A small 12 V pump must be held above two coolant tanks, inside a sheet steel cabinet. Design what it stands on.

- Cabinet sides: flat 1 mm steel, 442 mm apart inside. They are the only support.
- Pump: 1.5 kg, on four rubber feet at 80 mm across and 50 mm front to back, each held by an M4 screw from above. The middle of its feet is 10 mm left of the cabinet's middle.
- Room, from the middle of the feet: 65 mm to the rear, and 36 mm down from their undersides, since hoses pass below.
- The pump vibrates, and it is fitted when the cabinet is already closed on both sides, so nobody can hold nuts underneath.
- Coolant may drip on it.
- 2,000 a year.

The pump is light, but it sits in the middle of a 442 mm span and shakes. A flat 1 mm sheet would drum, so I fold all four edges down. The front and rear edges are 15 mm deep and stiffen the span. The side edges are 23 mm deep and give room for spot welds to the cabinet's sides.

The shelf is DC01, laser cut and folded, 104 mm front to back. It is powder coated together with the cabinet, after the spot welding, since coated sheet can't be spot welded. Its rear edge is 52 mm behind the middle of the feet, within the 65 mm there. The corners are left open, so each edge folds freely.

Taking the pump's 15 N at mid-span gives 15 × 442 / 4 = 1.7 N m. On a section modulus of about 130 mm³ that is 13 MPa, low enough for a vibrating load.

Four 5.4 mm holes take M4 clinch nuts pressed in from below, so the pump is screwed down from above only.

CAD program (CadQuery, mm):

```python
"""Shelf. The origin is on its top face, midway between the cabinet's sides and
between the front and rear edges; -X is left and -Y is the front."""

import cadquery as cq

T = 1
WIDTH = 444
INSIDE = WIDTH / 2 - T
LAP, FLANGE = 15, 23  # depth of the front and rear edges, and of the welded side edges
SHELF_D = 104
CLINCH = {3: 4.2, 4: 5.4, 6: 8.7}
PUMP_X = -10
PUMP_FEET = (80, 50)


def folded(plane, half, flange, width, t=T):
    """A strip of sheet with a flange bent down at each end, with an inside radius of t."""
    return (
        cq.Workplane(plane)
        .moveTo(half, -flange)
        .lineTo(half, -2 * t)
        .tangentArcPoint((-2 * t, 2 * t))
        .lineTo(-half + 2 * t, 0)
        .tangentArcPoint((-2 * t, -2 * t))
        .lineTo(-half, -flange)
        .lineTo(-half + t, -flange)
        .lineTo(-half + t, -2 * t)
        .tangentArcPoint((t, t))
        .lineTo(half - 2 * t, -t)
        .tangentArcPoint((t, -t))
        .lineTo(half - t, -flange)
        .close()
        .extrude(width / 2, both=True)
    )


shelf = folded("YZ", SHELF_D / 2, LAP, 2 * INSIDE - 6 * T).union(
    folded("XZ", INSIDE, FLANGE, SHELF_D - 6 * T)
)
shelf = (
    shelf.copyWorkplane(cq.Workplane("XY", origin=(PUMP_X, 0, 0)))
    .rarray(*PUMP_FEET, 2, 2)
    .hole(CLINCH[4])
)

result = shelf
```
